On the short sides of a track frame a straight rail has to sit 20 mm above a 60 mm wide beam, level with the corner plates at both ends, and this packing piece fills the space. The corner plates butt against it and must end up 375 mm apart, since that sets the gaps at the rail's joints. From the middle of the beam's top, where a slot for M8 nuts runs along the centre line, the rail's 50 mm wide base lies 5 mm to the outside and comes with M10 screws at ±90 mm that reach 17 mm below it; a loaded carriage puts 550 N on it, and 40 pieces are made a year.

Length and thickness do the work here, so a sawn 6061 bar, 60 x 20 mm, gets milled ends 375 mm apart. The fitter pushes the corner plates against them and has the rail gaps without measuring.

The M10 rail screws go straight into the strip, in through threads at ±90 mm, 5 mm off its centre line. The 20 mm thickness holds the full 17 mm of screw.

The strip itself is held by two M8 screws into the beam's slot nuts, at ±140 mm on the centre line, 50 mm beyond the rail screws. Their heads would lift the rail, so they sit in counterbores 10.5 mm deep, 2.5 mm below the surface. That leaves 9.5 mm of metal under each head.

The strip rests on the beam on both sides of its slot, on 21.9 mm each: the beam's edges are rounded by 4 mm, and the slot is 8.2 mm wide.

The model, in FreeCAD:

```python
"""Short strip. Origin in the middle of its top face, 20 mm above the beam's top; the outside of the frame lies toward -y."""

import math
import FreeCAD as App
import Part
from FreeCAD import Vector

RAIL_R = 399.5  # centre line of the corners
SHORT = 600
BEAM = 60
RAIL_BASE = 50
FRAME_R = RAIL_R + RAIL_BASE / 2  # outer faces of the beams, from the centre of a corner's curve
SLOT_R = FRAME_R - BEAM / 2
PLATE_T = 20
PLATE_BACK = 112.5
FIXING_SINK = 10.5
SHORT_STRIP_FIXINGS = (-140, 140)
STRIP_RAIL_Y = SLOT_R - RAIL_R
RAIL_PITCH = 180
CLEAR = {3: 3.4, 4: 4.5, 5: 5.5, 6: 6.6, 8: 9, 10: 11}
SINK = {5: 9.5, 8: 14, 10: 18}


def rail_screws(length):
    count = math.ceil(length / RAIL_PITCH)
    return [(k - (count - 1) / 2) * RAIL_PITCH for k in range(count)]


def bore(x, y, d, depth):
    return Part.makeCylinder(d / 2, depth, Vector(x, y, -depth))


def strip_screws(straight):
    return [x for x in rail_screws(straight) if abs(x) < straight / 2 - PLATE_BACK]


straight = SHORT
fixings = SHORT_STRIP_FIXINGS

length = straight - 2 * PLATE_BACK
part = Part.makeBox(length, BEAM, PLATE_T, Vector(-length / 2, -BEAM / 2, -PLATE_T))
for x in fixings:
    part = part.cut(bore(x, 0, CLEAR[8], PLATE_T))
    part = part.cut(bore(x, 0, SINK[8], FIXING_SINK))
for x in strip_screws(straight):
    part = part.cut(bore(x, STRIP_RAIL_Y, 10, PLATE_T))

result = part
Part.show(result)
```
